An idler gear passes the motor's torque on in a small electric vehicle. It turns on one ball bearing, and this fixed stud carries that bearing on an upright plate.
- Plate: aluminium, 7 mm thick, with an 8 mm hole; both faces can be reached.
- Bearing: 8 x 19 x 6 mm, inner ring 11.5 mm outside. Its near face stands 3 mm off the plate, and its inner ring must not turn.
- Load: 565 N across the stud at peak torque, 5 mm from the plate's face, reversing under braking.
- Grease and some dust; 150 a year.
- The bearing must be replaceable with hand tools.

The stud has to place the bearing, hold it 3 mm off the plate and clamp its inner ring. One turned sleeve does all three: an 8 mm spigot for the plate, a collar 3 mm long, and an 8 mm seat for the bearing. An M5 bolt through its 5.2 mm bore, with a washer at each end, pulls everything together.

Both spigots end 0.3 mm short of the plate's back and the bearing's face. Without that, the washers would land on the stud and leave the ring loose. The collar is 11.4 mm across, so it backs the inner ring fully and touches nothing that turns.

At the plate's face the load bends the sleeve with 565 N x 5 mm = 2.8 N m. On an 8 mm section with a 5.2 mm bore that is about 68 MPa, reversing, in a 1.4 mm wall. I choose 42CrMo4 for it, turned from bar with both seats made in a collet, then blackened.

CAD program (build123d, mm):

```python
"""Idler stud. A bolt right through it clamps the bearing's inner ring and the collar to the plate."""

import math
from build123d import *

PINION_BEARING = ("698", 8, 19, 6, 11.5)
DIFF_SEAT = 17  # from the vehicle's middle to the plate's face, which is z = 0 here
GEAR_W = 8
LID_BACK = 16  # from the vehicle's middle to the gear's near face
MOUNT_T = 7


def outline(points, plane=Plane.XY):
    """A face through corners (x, y); a third number rounds the corner, or chamfers it if it is negative."""
    corners = []
    for before, point, after in zip([points[-1], *points], points, [*points[1:], points[0]]):
        at, size = Vector(point[:2]), point[2] if len(point) > 2 else 0
        back, on = (Vector(before[:2]) - at).normalized(), (Vector(after[:2]) - at).normalized()
        half = math.radians(back.get_angle(on)) / 2
        cut = size / math.tan(half) if size > 0 else -size
        crest = at + (back + on).normalized() * (size / math.sin(half) - size) if size > 0 else None
        corners.append((at + back * cut, crest, at + on * cut))
    edges = []
    for (start, crest, end), following in zip(corners, [*corners[1:], corners[0]]):
        if (end - start).length > 1e-6:
            edges.append(Edge.make_line(start, end) if crest is None else Edge.make_three_point_arc(start, crest, end))
        if (following[0] - end).length > 1e-6:
            edges.append(Edge.make_line(end, following[0]))
    face = Face(Wire(edges))
    return plane * (face if face.normal_at().Z > 0 else -face)


def section(points):
    """The half section of a round piece, as corners (radius, z)."""
    return outline(points, Plane.XZ)


bore, collar, seat = PINION_BEARING[1], PINION_BEARING[4] - 0.1, DIFF_SEAT - LID_BACK + GEAR_W - PINION_BEARING[3]
low, top = 0.3 - MOUNT_T, seat + PINION_BEARING[3] - 0.3
with BuildPart() as stud:
    revolve(section([(2.6, low), (bore / 2, low, -0.4), (bore / 2, 0), (collar / 2, 0), (collar / 2, seat), (bore / 2, seat), (bore / 2, top, -0.3), (2.6, top)]))

result = stud.part
```
